A walk-behind glass carrier has a folded steel tub as its chassis. This part bridges the tub, carries the hydraulic power pack, and props the side walls where the stabilisers are hinged. Sizes are from the centre line (x) and the front axle (y, rearward).

- The tub's inner walls are at x = ±239.
- It rests on two upright cross members, at y = 150 to 160 and y = 368 to 378.
- The power pack weighs 22 kg. Its foot is 8 mm thick, with M8 screws at x = -5, y = 185 and 351.
- A loaded stabiliser pushes one wall inward at this level with 52 kN, spread over y = 212 to 362.
- Batteries stand from y = 380.5 rearward and must not slide forward.
- It lives under a hood, with some damp.
- 60 a year.

The 52 kN push decides this part; the power pack is light. I make it a flat plate of 8 mm S355, laser-cut and welded in from wall to wall.

Two windows, 90 x 155 mm, take out 1.7 kg. Each leaves a rib 69 mm wide along the wall. As a beam over the window the rib sees about 1.0 kN m, or 160 MPa. The strips before and behind the windows total 68 mm, and carry the push across at about 96 MPa. The windows have 20 mm corners.

The front edge stops at y = 155, halfway over the cross member, which leaves a ledge for the weld. The rear edge is flush with the other member at y = 378, so it also stops the batteries after 2.5 mm.

The two pack holes are tapped M8 straight into the plate. Its 8 mm give one diameter of thread, so no nuts are needed underneath.

The part in CadQuery (millimetres):

```python
"""Pack seat."""

import cadquery as cq

SIDES = (1, -1)
TUB_HALF = 245
TUB_T = 6
WALL_X = TUB_HALF - TUB_T
SPINE_T = 10
SEAT_FRONT = 160
SEAT_T = 8
BATTERY = (170, 485, 240)
BATTERY_AT = (145.5, 623)
BAY_PLAY = 2.5
BAY_FRONT = BATTERY_AT[1] - BATTERY[1] / 2 - BAY_PLAY
PACK_Y = 268
PACK_SCREWS = [(-5, -83), (-5, 83)]


def block(x0, x1, y0, y1, z0, z1, radius):
    """A box between those limits, with round upright corners."""
    return (
        cq.Workplane("XY", origin=(x0, y0, z0))
        .box(x1 - x0, y1 - y0, z1 - z0, centered=False)
        .edges("|Z")
        .fillet(radius)
    )


part = block(-WALL_X, WALL_X, SEAT_FRONT - SPINE_T / 2, BAY_FRONT, 0, SEAT_T, 10)
for s in SIDES:
    part = part.cut(block(s * 125 - 45, s * 125 + 45, 190, 345, 0, SEAT_T, 20))

screws = (
    cq.Workplane("XY")
    .pushPoints([(x, PACK_Y + y) for x, y in PACK_SCREWS])
    .circle(8 / 2)
    .extrude(SEAT_T)
)

result = part.cut(screws)
```
